- Job: carry the mains supply box of a pool cleaner above its wheeled caddy, and serve as the lever for tipping the caddy onto its wheels.
- Datum: centre of the post's foot, 108 mm above the ground; "forward" is toward the cleaner.
- Foot: stands upright in a socket of the plastic base, 66 mm deep. One M6 cross bolt, fore and aft, 30 mm up.
- Top: ends 751 mm above and 110 mm forward of the datum, tilted 12° to the rear, in the supply box's cradle. One M6 cross bolt 20 mm from the end.
- The wheel axle lies 32 mm forward of the datum; the box's weight must act in front of it.
- A plastic cable hook is screwed to both sides, on a straight stretch, with two 4.2 mm thread-forming screws a side, 58 mm apart.
- Load: 1.5 kg box; 100 N hand pull about 790 mm above the socket's mouth.
- Outdoors, wet, in the sun. 20,000 a year.

The pull gives 100 N × 0.79 m = 79 N m at the socket's mouth. I choose a 40 by 26 mm box section with 2 mm walls and 9 mm corners in 6063-T6. Its modulus for fore-and-aft bending is about 1,690 mm³, so the stress is 47 MPa. A flat-sided tube also cannot turn in its sockets, so one bolt at each end is enough.

The path is three straights of 80, 566 and 50 mm. The first bend leans the post 12° forward, which brings the box's weight in front of the axle. The second turns it back by 24° to the tilt that the cradle needs. Both have a 110 mm radius, so one bending tool does both, in one plane. The outer wall stretches there by 13/110, or 12%, and T6 is only sure to give 8 to 10%, so the tube is bent in temper T4 and aged to T6 before it is drilled.

After bending, a jig locates the 6.6 mm bolt holes and the 3.4 mm pilot holes for the hook, which sit on the long straight. Powder coating protects the tube outdoors.

The model, in CadQuery:

```python
"""Post. The origin lies on the ground, 240 mm forward of the centre of the post's foot; x runs across, y to the rear and z up."""

import math
import cadquery as cq

PILOT = {2.9: 2.3, 3.5: 2.8, 4.2: 3.4}  # drilled pilot holes for the thread-forming screws
CLEAR_M6 = 6.6
POST_Y, POST_FOOT, POST_SECTION, POST_WALL, POST_CORNER = 240, 108, (26, 40), 2, 9
POST_LEAN, POST_BEND_R, POST_RUNS = 12, 110, (80, 566, 50)
POST_BOLTS = (30, 20)
HOOK_AT = 557
HOOK_SCREWS = (-62, -120)


def post_section(grow=0):
    return (
        cq.Sketch()
        .rect(POST_SECTION[1] + 2 * grow, POST_SECTION[0] + 2 * grow)
        .vertices()
        .fillet(POST_CORNER + grow)
    )


def post_frames():
    """The frames at the start and the end of the post's three straights; z runs up the post."""
    frames, frame = [], cq.Location((0, POST_Y, POST_FOOT))
    for run, bend in zip(POST_RUNS, (POST_LEAN, -2 * POST_LEAN, 0)):
        frames += [frame, frame * cq.Location((0, 0, run))]
        centre = -math.copysign(POST_BEND_R, bend)
        frame = (
            frames[-1]
            * cq.Location((0, centre, 0))
            * cq.Location((0, 0, 0), (1, 0, 0), bend)
            * cq.Location((0, -centre, 0))
        )
    return frames


POST_FRAMES = post_frames()
HOOK = POST_FRAMES[2] * cq.Location((0, 0, HOOK_AT))

points = [frame.toTuple()[0][1:] for frame in POST_FRAMES]
path = (
    cq.Workplane("YZ")
    .moveTo(*points[0])
    .lineTo(*points[1])
    .tangentArcPoint(points[2], relative=False)
    .lineTo(*points[3])
    .tangentArcPoint(points[4], relative=False)
    .lineTo(*points[5])
    .wire()
    .val()
)

foot = cq.Workplane("XY", origin=(0, POST_Y, POST_FOOT))
bore = foot.placeSketch(post_section(-POST_WALL)).sweep(path, combine=False)
post = foot.placeSketch(post_section()).sweep(path, combine=False).cut(bore)

for frame, z in ((POST_FRAMES[0], POST_BOLTS[0]), (POST_FRAMES[5], -POST_BOLTS[1])):
    bolt = cq.Workplane("XZ").moveTo(0, z).circle(CLEAR_M6 / 2).extrude(20, both=True)
    post = post.cut(cq.Workplane(obj=bolt.val().moved(frame)))

for z in HOOK_SCREWS:
    screw = cq.Workplane("YZ").moveTo(0, z).circle(PILOT[4.2] / 2).extrude(25, both=True)
    post = post.cut(cq.Workplane(obj=screw.val().moved(HOOK)))

result = post
```
